Inside a robot's thigh or shank, two servo drives have to hang from a cross tube, 16 mm high and rounded to 6.4 mm at its edges, whose inner face has M3 threads 4 and 22 mm behind the limb's axis. Each drive is 46 × 62 × 22 mm, weighs 124 g with its fan, stands upright with its middle 10 mm behind the axis, is held by two M3 screws 55 mm apart on its long centre line, and needs 25 mm free above it for plugs. There is room for 111 mm above the tube's middle, plugs included, and 80 mm below; eight trays are needed a year.

Two light boxes need little more than a strip of plate, so the tray is milled from 5 mm 6061-T6. That thickness gives the drives' M3 screws ten turns of thread without nuts, which nobody could reach inside the limb.

All four threads lie on one line, so the strip is only 20 mm wide. It widens to 28 mm at the tube, where the second mounting screw then has 6 mm of edge.

The strip is 157 mm long and not centred: it reaches 87 mm above the tube's middle and 70 mm below. The upper drive sits 55 mm above and the lower one 38 mm below, which leaves 31 mm between them for the lower drive's plugs. The mounting screws lie in the same gap and can be reached with both drives on. The upper drive ends 86 mm above the tube's middle, and the 25 mm for its plugs take up all the room that is left there.

The part in FreeCAD (millimetres):

```python
"""Servo tray."""

import FreeCAD as App
import Part
from FreeCAD import Vector

X = Vector(1, 0, 0)

SCREW = 3
CLEAR = 3.4
FRAME_X = 24
TRAY_T = 5
BIG_SERVO = (46, 62, 22)

TRAY_ENDS = (87, -70)
TRAY_SERVOS = [TRAY_ENDS[0] - 32, TRAY_ENDS[1] + 32]  # their sockets face up


def hole(d, y, z):
    """A drill through the tray, along +x."""
    return Part.makeCylinder(d / 2, TRAY_T + 2, Vector(FRAME_X - TRAY_T - 1, y, z), X)


def edges_across(shape, y_min, y_max):
    """The edges along x that lie between two values of y."""
    return [e for e in shape.Edges if e.BoundBox.XLength > TRAY_T / 2 and y_min < e.CenterOfMass.y < y_max]


top, low = TRAY_ENDS
corners = [(0, low), (20, low), (20, -8), (28, -6), (28, 6), (20, 8), (20, top), (0, top)]
points = [Vector(FRAME_X - TRAY_T, y, z) for y, z in corners]
tray = Part.Face(Part.makePolygon(points + points[:1])).extrude(X * TRAY_T)
tray = tray.makeFillet(2, edges_across(tray, 27.9, 28.1))
tray = tray.makeFillet(4, edges_across(tray, -0.1, 20.1))

# Clearance holes
holes = [hole(CLEAR, y, 0) for y in (4, 22)]
# Tapped holes, through the wall
holes += [hole(SCREW, 10, z + way * (BIG_SERVO[1] / 2 - 3.5)) for z in TRAY_SERVOS for way in (1, -1)]
tray = tray.cut(holes)

result = tray
Part.show(result)
```
